Four of these carry a recording camera on a quadcopter. The camera and its plate weigh 83 g together. The rotors shake the frame at about 200 Hz in hover, and no more than a tenth of that may reach the camera.

Each damper joins two level plates, 1.5 mm thick, whose facing surfaces are 7.5 mm apart. Both plates have a 6.5 mm hole on the damper's axis with edges chamfered by 0.3 mm. It must go in by hand without tools or glue, stay put, and allow the camera plate 3 mm of movement up and down. The frame's side wall stands 5.25 mm from the damper's axis and rises 1.5 mm or more above the lower plate; otherwise there is free room above, below and around. We need 8,000 a year.

A mount that rings at 50 Hz passes 1 / (4² − 1), about 7% of a 200 Hz shake. For 83 g that means 0.083 × (2π × 50)² = 8.2 N/mm, or about 2 N/mm from each damper. A solid plug would be several times stiffer, so I make it a hollow barrel in silicone of 35 Shore A: 10 mm outside and 8 mm inside at the belly, which leaves a 1 mm wall to flex. The belly's radius ends 0.25 mm short of the side wall. In hover the camera's weight sinks the mount by only 0.81 / 8.2 = 0.1 mm, so the two stay apart. Near the bottom of the 3 mm the belly bulges and may rub on the wall's edge: look for chafing there on the first samples.

The ends are buttons. A 6.9 mm neck is squeezed in the 6.5 mm hole, and its 1.2 mm groove grips the 1.5 mm plate. Even with its 4.4 mm bore squeezed shut, the 9.5 mm flange would be √(9.5² − 4.4²) = 8.4 mm across, so it isn't pushed straight in: one edge is tucked through the hole first and the rest is worked in after it, then it springs out. Its outer edge is rounded to help it start.

The mould parts through the axis, since grooves and belly would lock in one that opened lengthwise. A bellied core pin forms the inside, and the soft part is stripped off it.

CAD program (build123d, mm):

```python
"""Damper."""

from build123d import *

SHEET = 1.5
DAMPER_GAP = 7.5
FLANGE_D, FLANGE_HIGH = 9.5, 1.2
SHOULDER_D, SHOULDER_HIGH, DAMPER_WAIST_D, BELLY_D = 9, 0.9, 7.8, 10
DAMPER_BORE = 4.4
BELLY_BORE = 8  # at 35 Shore A the mount rings near 50 Hz, well under the rotors
DAMPER_NECK_D, DAMPER_GROOVE = 6.9, 1.2  # both are squeezed by the plate


def damper_section(hollow=True):
    """Half section; z = 0 is the middle of the belly."""
    seat = DAMPER_GAP / 2
    top, neck = seat + SHEET + FLANGE_HIGH, seat - SHOULDER_HIGH
    with BuildSketch(Plane.XZ) as section:
        with BuildLine():
            ThreePointArc((DAMPER_WAIST_D / 2, -neck), (BELLY_D / 2, 0), (DAMPER_WAIST_D / 2, neck))
            if hollow:
                ThreePointArc((DAMPER_BORE / 2, -neck), (BELLY_BORE / 2, 0), (DAMPER_BORE / 2, neck))
            inside = [(DAMPER_BORE / 2, top), (DAMPER_BORE / 2, neck)] if hollow else [(0, top), (0, 0)]
            end = [(DAMPER_WAIST_D / 2, neck), (SHOULDER_D / 2, neck + SHOULDER_HIGH / 3), (SHOULDER_D / 2, seat), (DAMPER_NECK_D / 2, seat),
                   (DAMPER_NECK_D / 2, seat + DAMPER_GROOVE), (FLANGE_D / 2, seat + DAMPER_GROOVE), (FLANGE_D / 2, top), *inside]
            Polyline(*end)
            Polyline(*[(r, -z) for r, z in end])
        make_face()
        fillet([v for v in section.vertices() if abs(v.X - FLANGE_D / 2) < 1e-4 and abs(abs(v.Y) - top) < 1e-4], FLANGE_HIGH / 3)
    return section.sketch


section = damper_section()
with BuildPart() as damper:
    revolve(section, Axis.Z)

result = damper.part
```
